We need a chemical container for a spraying robot: 15 litres, lifted in and out by one person, 20 kg at most when filled. It will see many different chemicals, sun and knocks.

It stands in a basket with 362 mm of room lengthwise, 164 mm across between stops 20 mm high, and 386 mm from the floor to a bar above. Above the stops there is at least 8 mm more on each side. The bar crosses from 27 to 57 mm behind the middle, and is unbolted before the container is lifted out. The basket leans back by 6.4 degrees.

It needs two openings for caps with a 51 x 6 round thread, 62 mm across: one for filling, one for hoses. A suction strainer 16 mm across and 30 mm long goes in through one and lies in the lowest corner.

Air pressure pushes the liquid out, and a relief valve limits it to 0.35 bar. 240 a year.

Pressure decides this shape. On a side of 353 x 375 mm, 0.35 bar pushes with 4.6 kN, and flat plastic bulges. The walls are therefore 5 mm of HDPE, which also resists most chemicals. It must be a UV-stabilised grade, as plain HDPE turns brittle in the sun. The hand hole, 106 x 28 mm, is a closed tunnel through the tank and ties the broad sides together. Conical grooves below it stiffen them, and the edges are rounded to 25 mm.

A recess 156 mm long and 42 mm high leaves two feet, so a bulging bottom can't make the tank rock. The strainer lies in the rear foot. The front foot keeps nearly half a litre.

Rotomoulding makes the hollow body in one piece, in a mould that 240 a year can pay for. The necks stand 104 mm before and behind the middle, so their caps clear the bar. They are cut open afterwards to a 38 mm bore.

If the hand hole and the recess had parallel walls, the plastic would shrink tight onto the mould's cores. Their walls therefore flare by 1 degree from the middle of the tank outward. The sizes above are those in the middle; at each broad side the walls lie 1.4 mm further out.

The strength margin is thin: pressure-test the first tanks warm.

CAD program (FreeCAD, mm):

```python
"""Tank."""

import FreeCAD as App
import Part
from FreeCAD import Vector

TANK = (353, 160, 375)
TANK_ROUND = 25
TANK_WALL = 5  # the tank stands under air pressure, up to the relief valve's 0.35 bar
TANK_NECK_X = 104
TANK_NECK = (48, 26)
NECK_PITCH = 6
RIDGE_R = 2
RIDGE_HIGH = 1.5
NECK_THREAD_DOWN = 17
TANK_HANDLE, TANK_HANDLE_DOWN, TANK_NOTCH = (106, 28), 18, (156, 42)  # in the middle of the tank
TANK_DRAFT = 1.4  # their walls lie so much further out at the broad sides: 1 degree, to let go of the mould's cores
TANK_GROOVE = ((60, 11), (10, 1.5))  # a cone that runs out under the handle: its radius and depth at the floor, and at the top


def round_thread(radius, start, turns):
    """The ridge of a moulded right-hand thread, whose middle winds up from z = start."""
    path = Part.makeHelix(NECK_PITCH, NECK_PITCH * turns, radius)
    path.translate(Vector(0, 0, start))
    profile = Part.Wire([Part.makeCircle(RIDGE_R, Vector(radius, 0, start), Vector(0, 1, 0))])
    return Part.Wire(path.Edges).makePipeShell([profile], True, True)


def rounded_rectangle(long, high, radius, y, z):
    """An upright rectangle with round corners, centred on x = 0 at the given y and z."""
    a, b = long / 2 - radius, high / 2 - radius
    arcs = [Part.makeCircle(radius, Vector(cx, cy, 0), Vector(0, 0, 1), 90 * i, 90 * i + 90)
            for i, (cx, cy) in enumerate(((a, b), (-a, b), (-a, -b), (a, -b)))]
    edges = []
    for i in range(4):
        edges.append(Part.makeLine(arcs[i - 1].Vertexes[-1].Point, arcs[i].Vertexes[0].Point))
        edges.append(arcs[i])
    wire = Part.Wire(edges)
    wire.Placement = App.Placement(Vector(0, y, z), App.Rotation(Vector(1, 0, 0), 90))
    return wire


def tank_body(inset=0, neck=0):
    """The tank's outside, or with an inset the room in it; its necks stand so much higher than the finished ones."""
    long, wide, high = TANK
    tank = Part.makeBox(long - 2 * inset, wide - 2 * inset, high - 2 * inset,
                        Vector(inset - long / 2, inset - wide / 2, inset))
    tank = tank.makeFillet(TANK_ROUND - inset, tank.Edges)
    tank = tank.cut(Part.makeBox(2 * long, wide, 2 * high, Vector(-long, 0, -high)))  # leaves one half, which is mirrored below

    handle_z = high - TANK_HANDLE_DOWN - TANK_HANDLE[1] / 2
    cores = []
    for z, core_long, core_high, radius in ((handle_z, *TANK_HANDLE, 11), (0, TANK_NOTCH[0], 2 * TANK_NOTCH[1], 10)):
        sections = []
        for end in (-1, 1):
            grow = inset + 2 * end * TANK_DRAFT  # twice as far out as the broad side
            sections.append(rounded_rectangle(core_long + 2 * grow, core_high + 2 * grow, radius + grow, -end * wide, z))
        cores.append(Part.makeLoft(sections, True, True))
    tank = tank.cut(cores).removeSplitter()

    # the rims of the handle and the notch
    rims = []
    for edge in tank.Edges:
        c = edge.CenterOfMass
        if c.y < -1 and abs(c.x) < TANK_NOTCH[0] / 2 + inset + 2 and c.z < high - inset - 1:
            if edge.BoundBox.YLength < wide / 4 or c.z < inset + 1:
                rims.append(edge)
    tank = tank.makeFillet(1.5 if inset else 6, rims)
    tank = tank.fuse(tank.mirror(Vector(0, 0, 0), Vector(0, 1, 0))).removeSplitter()

    for side in (-1, 1):
        sections = []
        for z, (radius, deep) in zip((0, handle_z), TANK_GROOVE):
            center = Vector(0, side * (wide / 2 + radius - deep), z)
            sections.append(Part.Wire([Part.makeCircle(radius + inset, center)]))
        tank = tank.cut(Part.makeLoft(sections, True, True)).removeSplitter()  # stiffening grooves

    necks = [Part.makeCylinder(TANK_NECK[0] / 2 - inset, TANK_NECK[1] + 10 + neck, Vector(end * TANK_NECK_X, 0, high - 10))
             for end in (-1, 1)]
    tank = tank.fuse(necks).removeSplitter()
    roots = [Vector(end * TANK_NECK_X, 0, high - inset) for end in (-1, 1)]
    tank = tank.makeFillet(2 + inset, [edge for edge in tank.Edges
                                       if any((edge.CenterOfMass - root).Length < 0.01 for root in roots)])
    if not inset:
        ridge = round_thread(TANK_NECK[0] / 2 + RIDGE_HIGH - RIDGE_R, -NECK_THREAD_DOWN, 2)
        tank = tank.fuse([ridge.translated(Vector(end * TANK_NECK_X, 0, high + TANK_NECK[1]))
                          for end in (-1, 1)]).removeSplitter()
    return tank


result = tank_body().cut(tank_body(TANK_WALL, 1)).removeSplitter()
Part.show(result)
```
